Inside each rotor motor two 6003 bearings (17 x 35 x 10 mm) are pressed into one straight bore of 34.98 mm in an aluminium housing. From the bore's open end, the lower bearing fills 0 to 10 mm and the upper one 24 to 34 mm, against a lip. Keep their outer rings apart.

The rotor pulls upward with up to 510 N. At worst all of that force enters through the lower bearing and has to reach the lip by way of your part and the upper outer ring. Your part also backs the rings while they are pressed in. Inside it turns a sleeve of 22 mm diameter, which must never touch. The motor gets hot and cools again with every flight. Build rate: 8,000 a year.

The gap between the bearings sets the length, 14 mm. What remains to choose is the ring's section and metal.

Outside it measures 34.8 mm, so it enters the 34.98 mm bore without a press. It is short, though, and the 0.18 mm of play lets it tilt by about 0.7° and catch, so a flat-ended punch pushes it home square. A 30 mm bore leaves 4 mm all round the turning sleeve. The ring's face is then 244 mm², and 510 N presses on it with only 2 MPa, so strength decides nothing.

I choose 6061 aluminium because it grows with the aluminium housing as the motor warms, and the spacing stays the same relative to the bore. The ring is turned from tube and parted off, which wastes little metal. Its two end faces need to be parallel, or they would tilt the outer rings.

The model, in CadQuery:

```python
"""Bearing spacer. Z = 0 is its lower face, 10 mm in from the bore's open end; Z points to the lip."""

import cadquery as cq

BEARING_W = 10
BEARING_TOP = 34
SPACER_LENGTH = BEARING_TOP - 2 * BEARING_W
SPACER_D = 34.8
SPACER_BORE = 30

result = (
    cq.Workplane("XY")
    .circle(SPACER_D / 2)
    .circle(SPACER_BORE / 2)
    .extrude(SPACER_LENGTH)
)
```
